A housing is needed for the seals round each 50 mm plunger of a 138 bar triplex water pump. It lies across the joint of head and crankcase, the datum: the head has an 82 mm bore 20.2 mm deep, the crankcase a 76 mm bore with 20 mm slots for side tubes. A moving disc comes to 55 mm behind the joint. It holds a 63 mm pressure packing whose rings are 31 mm long in all, pressed back by a 62 mm spring from the head, and behind them a 50 x 58 x 5.5 low-pressure seal. Flushing water at 6 bar passes between the two, from 9.8 mm tube ends with O-rings, 39 mm behind the joint and 33.2 mm from the plunger's axis. Outer housings have one tube from below and one from the side, the middle one two from opposite sides. 800 outer and 400 middle ones a year.

Pressure pushes the carrier against the crankcase with 3,317 mm2 x 13.8 MPa = 45.8 kN. Between the tube slots its 82 mm head rests on at least 617 mm2, at 74 MPa. It is turned from 420 stainless bar, bought hardened and tempered, which needs no heat treatment after machining.

The head is 20 mm long in a 20.2 mm recess, so the castings close on each other and not on the carrier. An O-ring with a PTFE backing ring seals it. The tail reaches 52 mm back, 3 mm short of the moving disc.

Inside, the 63 mm bore ends in a shoulder for the packing rings. Behind it come a 58 mm room for the flushing water, 6 mm long, and the low-pressure seal's groove.

Two 10 mm sockets, 5 mm deep with lead-ins, take the tube ends, and 5 mm holes lead on into the room. Only their angle differs: 90 degrees apart, or 180 in the middle one.

The part in FreeCAD (millimetres):

```python
"""Packing carrier, the outer one. z = 0 is the end of its tail, 52 mm behind the joint of head and crankcase, and z runs toward the head."""

import math
import FreeCAD as App
import Part
from FreeCAD import Vector

SLIP = 0.06  # running and slip fits, off the shaft
RING_GROOVE = {1.5: (2, 1.15), 2: (2.65, 1.6), 3: (5.5, 2.4)}  # O-ring cord: width and depth of its groove
LEAD_IN = 1.5  # at 30 degrees, where seals and bearings enter a bore
PLUNGER_D = 50
CASE_FRONT = -370
FLUSH_X = -331
CARRIER_X, CARRIER_D, CARRIER_HEAD_D, CARRIER_HEAD_L, PACKING_D = -318, 76, 82, 20, 63
CARRIER_STEP = CARRIER_X - CASE_FRONT
CARRIER_L = CARRIER_STEP + CARRIER_HEAD_L
CARRIER_RING, LOW_SEAL, LOW_SEAL_GROOVE = CARRIER_L - 8, (PLUNGER_D, 58, 5.5), (2.5, 8.5)
CARRIER_FLUSH = CARRIER_X - FLUSH_X
FLUSH_HOLE = 5
FLUSH_ROOM = (58, 10)
SOCKET_D = 10
SOCKET_DEPTH = 5
SOCKETS = [0, 90]
STACK = 16


def groove(r, floor, z0, z1):
    return [(r, z0), (floor, z0), (floor, z1), (r, z1)]


def ring_groove(bore, z, cord, play=SLIP):
    """An O-ring groove on a piece that slips into this bore."""
    w, depth = RING_GROOVE[cord]
    return groove((bore - play) / 2, bore / 2 - depth, z - w / 2, z + w / 2)


def turn(profile, axis):
    """Turn a closed profile in the xz plane about an axis through the origin."""
    points = [Vector(x, 0, z) for x, z in profile]
    face = Part.Face(Part.makePolygon(points + points[:1]))
    return face.revolve(Vector(0, 0, 0), axis, 360)


TAIL_R, LAND_R = (CARRIER_D - SLIP) / 2, PLUNGER_D / 2 + 0.25
HEAD_R = (CARRIER_HEAD_D - SLIP) / 2
CARRIER = [
    (LAND_R, 0),
    (TAIL_R - 1, 0),
    (TAIL_R, 1),
    (TAIL_R, CARRIER_STEP),
    (HEAD_R, CARRIER_STEP),
    *ring_groove(CARRIER_HEAD_D, CARRIER_RING, 3),
    (HEAD_R, CARRIER_L - 1),
    (HEAD_R - 1, CARRIER_L),
    (PACKING_D / 2 + 1, CARRIER_L),
    (PACKING_D / 2, CARRIER_L - 1),
    (PACKING_D / 2, STACK),
    (FLUSH_ROOM[0] / 2, STACK),
    (FLUSH_ROOM[0] / 2, FLUSH_ROOM[1]),
    (LAND_R, FLUSH_ROOM[1]),
    *groove(LAND_R, LOW_SEAL[1] / 2, *LOW_SEAL_GROOVE[::-1]),
]

carrier = turn(CARRIER, Vector(0, 0, 1))

# flush hole, socket and its lead-in, turned about the x axis
SOCKET = [
    (0, 0),
    (0, FLUSH_HOLE / 2),
    (CARRIER_D / 2 - SOCKET_DEPTH, FLUSH_HOLE / 2),
    (CARRIER_D / 2 - SOCKET_DEPTH, SOCKET_D / 2),
    (CARRIER_D / 2 - LEAD_IN, SOCKET_D / 2),
    (CARRIER_D / 2, SOCKET_D / 2 + LEAD_IN * math.tan(math.radians(30))),
    (CARRIER_D / 2, 0),
]
socket = turn(SOCKET, Vector(1, 0, 0)).translated(Vector(0, 0, CARRIER_FLUSH))

for angle in SOCKETS:
    carrier = carrier.cut(socket.rotated(Vector(0, 0, 0), Vector(0, 0, 1), angle))

result = carrier.removeSplitter()
Part.show(result)
```
